The moulded insulation of a breaker panel needs a support along its left side, which also passes earth faults. Datum: the insulation's screw line, at its underside, halfway up the panel; x points outward.

- 10-32 screws come down at y = -368, -216, -197, 239 and 259, and at seven places 57.15 mm apart, centred on y = 21.
- The insulation's ribs hang inward of x = -21.
- A neutral insulator's ribs, from x = 13 outward, need support at z = -16, from y = -353 to -231.
- Brackets at y = -197 and 239 hook 9 mm down over a face at x = 11.
- Nuts at z = -17.5 carry it, on 1/4-20 studs at x = 23, y = ±395.

A breaker is pushed on with 160 N; this support may take all of it at mid-length. Indoor use, 4,000 a year.

Two levels are asked for, 16 mm apart: one for the insulation and one for the studs and the neutral insulator. A Z gives both from a single strip with two straight bends. I punch and fold it from 1.5 mm galvanised steel, whose zinc conducts at the earth joints.

The top flange is 30 mm wide, from x = -19 to the web at x = 11, where the brackets hook on. The foot runs out to x = 35, over the nuts that carry it.

With 160 N at mid-length, the moment is 160 x 790 / 4 = 31.6 N m. Over a section modulus of about 580 mm³ that gives 55 MPa, and the rail bends about 1.4 mm, but only if it is kept from moving sideways. A Z under a downward load also bends sideways. Left free to do so, its working second moment drops from about 5,500 to 1,650 mm⁴: the stress reaches about 160 MPa, and the rail bends nearly 5 mm. The insulation's screws hold it in part, so the true values lie between. Even 160 MPa is below the steel's yield, which is usually over 200 MPa, but not far below it.

The twelve screw holes are extruded downward and tapped, which gives 2.8 mm of thread and leaves the top flat. The stud slots are 8 mm wide and open at the ends, with 0.8 mm of play each side of a stud. The rail is 812 mm long, 11 mm past each stud.

The model, in build123d:

```python
"""Left rail, the mirror image of the right one: in the result x points inward, against the brief's x.

The plain round hole at y = -390 is for a clinch nut that only the right rail carries; here it stays empty.
"""

from itertools import pairwise
from math import atan2, cos, degrees, dist, radians, sin, tan
from build123d import *

UP = (Align.CENTER, Align.CENTER, Align.MIN)
DOWN = (Align.CENTER, Align.CENTER, Align.MAX)
NO_10 = (4.83, 0.794)
COLLAR_H = 1.3  # extruded holes in sheet
JAM_NUT_H = 4
FLANGE_NUT_H = 6
CLINCH_SHANK = (8.75, 1.4)
BOX_T = 1.5
EMBOSS_H = 6  # 1/4 in, held to four thicknesses
FLOOR_Z = EMBOSS_H + BOX_T
STUD_X, STUD_Y = 128, 395
PITCH, ROWS, ROWS_Y = 19.05, 21, 21
SECTION_ROWS = 3
ROW_Y = [ROWS_Y + ((ROWS - 1) / 2 - k) * PITCH for k in range(ROWS)]
SECTION_Y = ROW_Y[1::SECTION_ROWS]
RAIL_T, RAIL_L = 1.5, 812
RAIL_IN, RAIL_WEB, RAIL_OUT, RAIL_SCREW_X = 86, 116, 140, 105  # from the middle of the box
RAIL_SLOT_W = 8
RAIL_FOOT_Z, RAIL_Z = FLOOR_Z + FLANGE_NUT_H + JAM_NUT_H, 35
END_BASE_SCREW_Y = 259
NEUTRAL_Y = -292
NEUTRAL_LUG_DY = 48
TRAY_SCREW_DY = 76
BOND_REACH = 50
BOND_Y = NEUTRAL_Y - NEUTRAL_LUG_DY - BOND_REACH
FIXING_AT = (85, 218)


def way(angle):
    return Vector(cos(radians(angle)), sin(radians(angle)))


def strip_section(plane, start, heading, steps, t):
    """Section of a bent strip, whose metal lies left of the path. Steps: (flat, bend to the left, inner radius)."""
    here = Vector(start)
    with BuildSketch(plane) as section:
        with BuildLine():
            Line(here, here + way(heading + 90) * t)
            for flat, bend, radius in steps:
                left, ahead = way(heading + 90), here + way(heading) * flat
                Line(here, ahead)
                Line(here + left * t, ahead + left * t)
                here = ahead
                if bend:
                    reach = radius + t if bend > 0 else -radius
                    centre = here + left * reach
                    for r in (reach, reach - t):
                        ThreePointArc(*[centre - way(heading + 90 + bend * k) * r for k in (0, 0.5, 1)])
                    heading += bend
                    here = centre - way(heading + 90) * reach
            Line(here, here + way(heading + 90) * t)
        make_face()
    return section.sketch


def folded(plane, corners, t):
    """Section of a sheet folded at these corners, to an inner radius of one thickness; its metal lies to their left."""
    legs = list(pairwise(corners))
    headings = [degrees(atan2(b[1] - a[1], b[0] - a[0])) for a, b in legs]
    bends = [(b - a + 180) % 360 - 180 for a, b in pairwise(headings)] + [0]
    setbacks = [0] + [(2 * t if bend > 0 else t) * tan(radians(abs(bend) / 2)) for bend in bends]
    steps = [(dist(*leg) - setbacks[k] - setbacks[k + 1], bends[k], t) for k, leg in enumerate(legs)]
    return strip_section(plane, corners[0], headings[0], steps, t)


def level(z, sign=1):
    return Plane((0, 0, z), x_dir=(1, 0, 0), z_dir=(0, 0, sign))


def span(size, middle=0):
    return middle - size / 2, middle + size / 2


def holes(places, d, deep):
    """Plain holes, down from these places."""
    with Locations(*places):
        Cylinder(d / 2, deep, align=DOWN, mode=Mode.SUBTRACT)


def collars(places, toward, t):
    """Extruded holes, tapped 10-32, which stand on the sheet at these places."""
    with Locations(*[Plane(place, z_dir=toward) for place in places]):
        Cylinder((NO_10[0] + t) / 2, COLLAR_H, align=UP)
        Cylinder(NO_10[0] / 2, 2 * (t + COLLAR_H), mode=Mode.SUBTRACT)


RAIL_HOLES_Y = [*SECTION_Y, *span(2 * FIXING_AT[1], ROWS_Y), *span(2 * TRAY_SCREW_DY, NEUTRAL_Y), END_BASE_SCREW_Y]


def make_right_rail():
    """A Z section; the origin is on its top face, on the line of its screws."""
    inner, web, outer, stud = (x - RAIL_SCREW_X for x in (RAIL_IN, RAIL_WEB, RAIL_OUT, STUD_X))
    foot = RAIL_FOOT_Z + RAIL_T - RAIL_Z
    with BuildPart() as rail:
        extrude(folded(Plane.XZ, [(outer, foot), (web, foot), (web, 0), (inner, 0)], RAIL_T), RAIL_L / 2, both=True)
        collars([(0, y, -RAIL_T) for y in RAIL_HOLES_Y], (0, 0, -1), RAIL_T)
        holes([(0, BOND_Y, 0)], CLINCH_SHANK[0], RAIL_T)
        with BuildSketch(level(foot)):
            with Locations((stud, 0)), GridLocations(0, RAIL_L, 1, 2):
                SlotCenterToCenter(RAIL_L - 2 * STUD_Y, RAIL_SLOT_W, rotation=90)
        extrude(amount=-RAIL_T, mode=Mode.SUBTRACT)
    return rail.part


with BuildPart() as rail:
    mirror(make_right_rail(), Plane.YZ)

result = rail.part
```
